- Closes the rear of a servo motor over its resolver. It must keep out a water jet and stand knocks.
- Datum: the joint face, positive to the rear.
- The section in front is 88 mm square with corners on a 113 mm circle. Its spigot of 81.92 stands 5 mm out and carries an O-ring.
- That section has four M4 threads, 9.5 deep, on a 69 mm square, and a 3 mm dowel standing 4 mm out at 26.5 / -37.5.
- Inside, the shaft's end turns at up to 3,400 rpm and reaches 22. Six thin leads bend outward to radius 33.5.
- Up to 47 mm of length is free behind the joint.
- 400 a year.

With the shaft reaching 22 mm, the inner floor is put at 23 and the end wall is 3 mm, which makes the cover 26 long. Its 76 mm bore leaves 4.5 mm beyond the leads and 6 mm of wall at the flats, good against knocks.

It is cut from square 6061 bar. The mill makes the outside and the screw holes while the work is held by a stub on the joint face; the lathe then faces the stub away and hollows the cover. The dowel's hole opens in that face, so the cover goes back to the mill for it. No tool has to be bought for 400 pieces.

The mouth is bored to 82 for 5.3 mm, so the spigot never bottoms, and it has a taper that leads the O-ring in. The M4 heads sink into 9 mm deep counterbores, out of harm's way. With 17 mm of metal under the heads, M4 x 25 screws grip 8 mm of thread. A 3.3 mm hole takes the dowel, which only lines up the flats.

The part in FreeCAD (millimetres):

```python
"""End cover."""

import FreeCAD as App
import Part
from FreeCAD import Vector

BODY = 88
CORNER_D = 113
COVER_L = 26
SEAM = 0.3  # chamfer round each section's rear edge
CORNER_BREAK = 0.6  # turned chamfer on the front of its corners
SPIGOT_D = 82
SPIGOT_L = 5
RECESS_L = SPIGOT_L + 0.3
TIE_GRID = (69, 69)  # the four M4 cover screws
DOWEL_PLACE = (26.5, -37.5)
DOWEL_HOLE = 3.3
DOWEL_HOLE_L = 5
COVER_COUNTERBORE_DEPTH = 9
CLEARANCE = {2.5: 2.9, 3: 3.4, 4: 4.5, 5: 5.5}
COUNTERBORE = {3: 6.5, 4: 8, 5: 9}
COIL_ROOM_D = 76
COVER_WALL = 3


def grid(across, along):
    return [(i * across / 2, j * along / 2) for i, j in ((1, 1), (-1, 1), (-1, -1), (1, -1))]


def recess():
    """The bore that takes a spigot, with a lead-in for the O-ring."""
    r = SPIGOT_D / 2
    lead_in = Part.makeCone(r + 0.4, r, 1)
    return lead_in.fuse(Part.makeCylinder(r, RECESS_L - 1, Vector(0, 0, 1)))


def section_body(length):
    """A length of the body's profile with its seam chamfers, and the hole for the dowel of the section in front."""
    r = CORNER_D / 2
    # The square with turned corners.
    square = Part.makeBox(BODY, BODY, length, Vector(-BODY / 2, -BODY / 2, 0))
    body = square.common(Part.makeCylinder(r, length)).Solids[0]
    body = body.makeChamfer(SEAM, [e for e in body.Edges if e.CenterOfMass.z > length - 0.01])
    # a 45 degree cone turns the front of the corners
    body = body.common(Part.makeCone(r - CORNER_BREAK, r - CORNER_BREAK + length, length))
    return body.cut(bore(DOWEL_HOLE, DOWEL_HOLE_L, Vector(*DOWEL_PLACE, DOWEL_HOLE_L)))


def bore(d, depth, top):
    """A hole from top downward."""
    return Part.makeCylinder(d / 2, depth, top, Vector(0, 0, -1))


cover = section_body(COVER_L)
cover = cover.cut(recess())
cover = cover.cut(Part.makeCylinder(COIL_ROOM_D / 2, COVER_L - COVER_WALL))
for x, y in grid(*TIE_GRID):
    top = Vector(x, y, COVER_L)
    cover = cover.cut(bore(CLEARANCE[4], COVER_L, top))
    cover = cover.cut(bore(COUNTERBORE[4], COVER_COUNTERBORE_DEPTH, top))

result = cover.removeSplitter()
Part.show(result)
```
